This upright plate is the spine of a waist-worn hand guide that is filmed in use, so it should hide as little as possible. Measured from the middle of its top edge, a deck plate sits on that edge with M3 fixings at ±15 and ±45 mm. In front, two gussets fix at ±56.5 mm, 10 and 22 mm down; two bearing housings at ±23 and ±37 mm, 26.3 mm down; and a servo cradle at ±57.8 mm, 47.8 and 60.3 mm down. Behind it a mounting block, 45 mm wide and 35 mm high, is centred 30 mm to the left, seen from behind, and 47.3 mm down. Its four M4 screws, at ±17 by ±10 mm about that centre, clamp through 7 mm metal sleeves onto two steel nut bars in front, and two 4 mm pins stand at ±17 mm on its centreline. A leaning hand briefly brings 14 N m of forward tilt. Five are needed a year, for dry indoor use.

Clear acrylic keeps the view open, and laser cutting suits five plates with many holes. The tilt sets the thickness. The mounting block takes it over only 45 mm of the plate's width, and a row of two sleeve holes leaves 30.6 mm of that. At 10 mm thick, 14 N m on that width gives 14,000 × 6 / (30.6 × 10²) = 27 MPa, which cast acrylic, breaking at about 70 MPa, bears briefly; a 6 mm sheet would see 76 MPa and break. The 10 mm edge also takes the M3 threads for the deck, with 3.5 mm of wall on each side.

The plate is 130 mm wide and 67 mm high, which leaves 6.7 mm below the lowest hole centres. The sleeve holes are 7.2 mm, so the M4 clamp load runs through the metal sleeves, and the acrylic is only nipped, with about 5 MPa, provided that the sleeves are faced to the measured thickness of the sheet. The two pin holes are reamed to 4.03 mm for a slip fit, in the same jig as the block's so that their pitches match, with a small lead-in at the rear, and they alone locate the mounting block. The other through-holes are 3.4 mm, which lets the housings and cradle shift until the pivots line up.

CAD program (build123d, mm):

```python
"""Back plate. x across the frame, y up, front face on z = 0. The middle of the top edge is at x = 0, y = 104.75."""

from build123d import *

BASE = 60
MID = 107.5  # middle height of the hand guide's moving links
THICK = 6
HEAVY = 10
FLANGE_T = 1
LEAD_IN = 0.3
ELBOW_RING_T = 2
TIP_SHIM = 0.5
LAP = 2 * FLANGE_T + TIP_SHIM
SLEEVE_STEP = LAP / 2 + THICK + ELBOW_RING_T
CLEAR = {2: 2.4, 2.5: 2.9, 3: 3.4, 4: 4.5, 5: 5.5, 6: 6.6}
PITCH = {2: 0.4, 2.5: 0.45, 3: 0.5, 4: 0.7, 5: 0.8, 6: 1}
BACK_X, FRAME_W, BACK_H = 42, 130, 67
DECK = MID + SLEEVE_STEP - 2 * THICK
TOP_PITCH = 30
TOP_SCREWS = [(BACK_X + HEAVY / 2, TOP_PITCH * (k - 1.5)) for k in range(4)]
GUSSET_Y = 56.5
GUSSET_DROPS = (10, 22)
GUSSET_SCREWS = [(s * GUSSET_Y, DECK - drop) for s in (1, -1) for drop in GUSSET_DROPS]
TOP_TAP = 15.5
SERVO_Z = 40
SERVO_H = 33
STEADY_Z = SERVO_Z + SERVO_H
STEADY_PITCH = 14
STEADY_TAP_Z = 5.5
STEADY_SCREWS = [(s * BASE / 2 + t * STEADY_PITCH / 2, STEADY_Z + STEADY_TAP_Z) for s in (1, -1) for t in (1, -1)]
EAR_IN = 53
EAR_OUT = 62.5
EAR_SCREWS = [(s * (EAR_IN + EAR_OUT) / 2, SERVO_Z + z) for s in (1, -1) for z in (4.5, 17)]
WEDGE_Y = -BASE / 2
WEDGE_Z = 57.5
WEDGE_PITCH = (34, 20)
WEDGE_SLEEVE_HOLE = 7.2
WEDGE_SCREWS = [(s * WEDGE_PITCH[0] / 2, t * WEDGE_PITCH[1] / 2) for s in (-1, 1) for t in (-1, 1)]
WEDGE_DOWELS = [(s * WEDGE_PITCH[0] / 2, 0) for s in (-1, 1)]
WEDGE_DOWEL = (4, 16)
DOWEL_SLIP = WEDGE_DOWEL[0] + 0.03


def tapped(d, depth):
    """The room of a blind tapped hole, downward from z = 0: thread, two pitches of core hole, drill point."""
    core, bottom = (d - PITCH[d]) / 2, depth + 2 * PITCH[d]
    with BuildPart() as room:
        with BuildSketch(Plane.XZ):
            Polygon((0, 0), (0, -bottom - 0.6 * core), (core, -bottom), (core, -depth), (d / 2, -depth), (d / 2, 0), align=None)
        revolve(axis=Axis.Z)
    return room.part


with BuildPart() as plate:
    with BuildSketch() as outline:
        with Locations((0, DECK - BACK_H / 2)):
            Rectangle(FRAME_W, BACK_H)
        fillet(outline.vertices().group_by(Axis.Y)[0], 2)
    extrude(amount=HEAVY)
    with Locations(*EAR_SCREWS, *GUSSET_SCREWS, *STEADY_SCREWS):
        Hole(CLEAR[3] / 2)
    with Locations((WEDGE_Y, WEDGE_Z, HEAVY)):
        with Locations(*WEDGE_SCREWS):
            Hole(WEDGE_SLEEVE_HOLE / 2)
        with Locations(*WEDGE_DOWELS):
            CounterSinkHole(DOWEL_SLIP / 2, DOWEL_SLIP / 2 + LEAD_IN, counter_sink_angle=90)
    with Locations(*[Pos(y, DECK, HEAVY / 2) * Rot(-90, 0, 0) for _, y in TOP_SCREWS]):
        add(tapped(3, TOP_TAP), mode=Mode.SUBTRACT)

result = plate.part
```
